- The wall of a spin dryer's bowl. It catches rinse water and leads it to a trough.
- Datum: bowl axis at the faceplate. The axis falls 10° to the rear.
- Front rim ends 20 mm back (bore 292 mm); the back plate starts at 240 mm.
- Rotor: 272 mm across, turning counterclockwise seen from the front.
- The trough lies outside, from the bowl's lowest line to a wall 79 mm right of the axis.
- Two nozzle pads sit outside, 30° left and right of the top. Each has a slot 146 x 20 mm, from 65 to 211 mm back, and must also be sealed from inside.
- Heating blankets are stuck to the outside. A 6 mm support is joined to both flanks, 114 mm back.
- Worst load: 845 N of unbalance, turning at 47 Hz, 106 mm in front of the back plate.
- Deionized water, dilute peroxide, 80 °C.
- 200 needed yearly.

Water driven round by the rotor clings to the wall, so the wall has to end where the trough begins. The shell is therefore rolled through only 333° and stays open for 27° from its lowest line to the right. The far edge overhangs the trough by about 14 mm and skims off the film.

It is laser-cut flat from 2 mm 316L and rolled to a 292 mm bore, flush with the rim and 10 mm clear of the rotor. Over its 220 mm length the tilt gives a fall of 220 x sin 10° = 38 mm, so water runs to the rear.

Each pad has a window of 152 x 26 mm. That is 3 mm more than the pad's slot all round, which leaves a ledge for the weld from inside, and no crevice.

Strength does not set the wall. Taken as a closed tube, it sees 845 x 106 / (π x 147² x 2) = 0.7 N/mm². The outside stays plain for the blankets.

The part in CadQuery (millimetres):

```python
"""Bowl shell. The edge over the trough skims off the water that the rotor drives round. The pads are welded from inside too, round their windows."""

import cadquery as cq

BOWL_R = 146
RIM_D = 20
SHELL_T = 2
BOWL_D = 240
TROUGH_ARC = 27  # from the bowl's lowest line to the right
WATER_ANGLE, GAS_ANGLE = 60, 120  # one and eleven o'clock
SEAT_R = 158
NOZZLES = 8
NOZZLE_D0 = 75
NOZZLE_PITCH = 18
NOZZLE_WINDOW = 26


def nozzle_slot(wide):
    """One opening along a row of nozzles, which the rotor's wind sweeps and the tilt drains."""
    span = (NOZZLES - 1) * NOZZLE_PITCH
    return cq.Workplane("YZ", origin=(SEAT_R, 0, -NOZZLE_D0 - span / 2)).slot2D(span + wide, wide, 90)


result = (
    cq.Workplane("XZ")
    .moveTo(BOWL_R, -BOWL_D)
    .rect(SHELL_T, BOWL_D - RIM_D, centered=False)
    .revolve(360 - TROUGH_ARC, (0, 0, 0), (0, 1, 0))
    .rotate((0, 0, 0), (0, 0, 1), TROUGH_ARC - 90)
)

window = nozzle_slot(NOZZLE_WINDOW).extrude(BOWL_R - SEAT_R - 1)
for angle in (WATER_ANGLE, GAS_ANGLE):
    result = result.cut(window.rotate((0, 0, 0), (0, 0, 1), angle))
```
